This part locks the drive-end bearing of a pump motor into its end shield and carries the ring that earths the shaft. We need 2,000 a year.

Datum: the shaft's axis and the rear face of the bearing's outer ring.

- The shield's 62 mm bearing seat runs on for 2.4 mm behind the datum face, where the hub ends.
- Hold the outer ring against a rearward push of 1.2 MPa × 792 mm² = 950 N.
- The shield has two 5.5 mm holes, 77 mm apart across the shaft and countersunk in front. Only the front can be reached once the shield is on.
- Carry the earthing ring, 54.08 mm outside and 7 mm long, from 1 mm behind the datum face. Its 39 mm body must stay clear of the 36 mm shaft, and its current must reach the shield.
- Room: 96 mm across. Rotor blades turn 20 mm behind the datum face.

The retainer must press on the bearing, not on the hub. Its spigot is 2.8 mm long in a 2.4 mm recess, so 0.4 mm stays open under the flange when the bearing has its full width of 16 mm. A 6206 may be 0.12 mm narrower, and even that leaves 2.8 - 2.4 - 0.12 = 0.28 mm open. With a 2.5 mm spigot only 0.1 mm would stay open: on the narrowest bearing the flange would land on the hub and leave the outer ring 0.02 mm loose.

The spigot is 61.96 mm across and is centred by the bearing's own seat. It is turned in one chucking with the 54 mm bore, so the earthing ring keeps its 1.5 mm a side round the shaft. The bore is 0.08 mm smaller than the ring, which holds it by a press fit.

Screws can only come from the front, so the flange itself carries two M5 threads. Each takes 950/2 = 475 N. The 5 mm flange gives 5/0.8 = 6 turns of thread, and its 90 mm rim leaves 4 mm of steel outside each hole while clearing the 96 mm recess by 3 mm a side.

The blank is laser cut from S235 plate, which leaves little to turn. Zinc plating protects it and still conducts the shaft current, where paint would not.

CAD program (build123d, mm):

```python
"""Bearing retainer."""

import math
from build123d import *

BREAK = 0.6  # chamfer of machined edges
FIT = 0.04  # mean play of the slip fits on the shaft and in the motor, off the inner part
PILOT_H = 4
DRIVE_BEARING = (30, 40.2, 9.5, 62, 16)
RETAINER_D, RETAINER_BORE, RETAINER_T, RETAINER_SPIGOT = 90, 54, 5, 2.8  # its spigot is centred by the bearing's seat and clamps the outer ring
RETAINER_SCREW_D = 5
RETAINER_SCREW_R = 38.5
RETAINER_ANGLES = [0, 180]


def polar(r, angle):
    return r * math.cos(math.radians(angle)), r * math.sin(math.radians(angle))


def axial(x, r=0, angle=0, way=1):
    """A place at station x whose z points along the shaft."""
    return Plane((x, *polar(r, angle)), x_dir=(0, *polar(1, angle + 90)), z_dir=(way, 0, 0)).location


def outline(corners, plane=Plane.XY):
    """A sketch through corners (u, v) or (u, v, radius)."""
    with BuildSketch(plane) as sketch:
        Polygon(*[corner[:2] for corner in corners], align=None)
        for u, v, *radius in corners:
            if radius:
                fillet(sketch.vertices().sort_by_distance((u, v, 0))[0], radius[0])
    return sketch.sketch


RETAINER_SINKS, RETAINER_HOLES = ([axial(x, RETAINER_SCREW_R, angle) for angle in RETAINER_ANGLES] for x in (PILOT_H, -RETAINER_SPIGOT))

bore, spigot, back = RETAINER_BORE / 2, (DRIVE_BEARING[3] - FIT) / 2, -RETAINER_SPIGOT - RETAINER_T
with BuildPart() as retainer:
    revolve(outline([(0, bore), (0, spigot - BREAK / 2), (-BREAK / 2, spigot), (-RETAINER_SPIGOT, spigot), (-RETAINER_SPIGOT, RETAINER_D / 2), (back, RETAINER_D / 2), (back, bore)]), Axis.X)
    with Locations(RETAINER_HOLES):
        Hole(RETAINER_SCREW_D / 2)

result = retainer.part
```
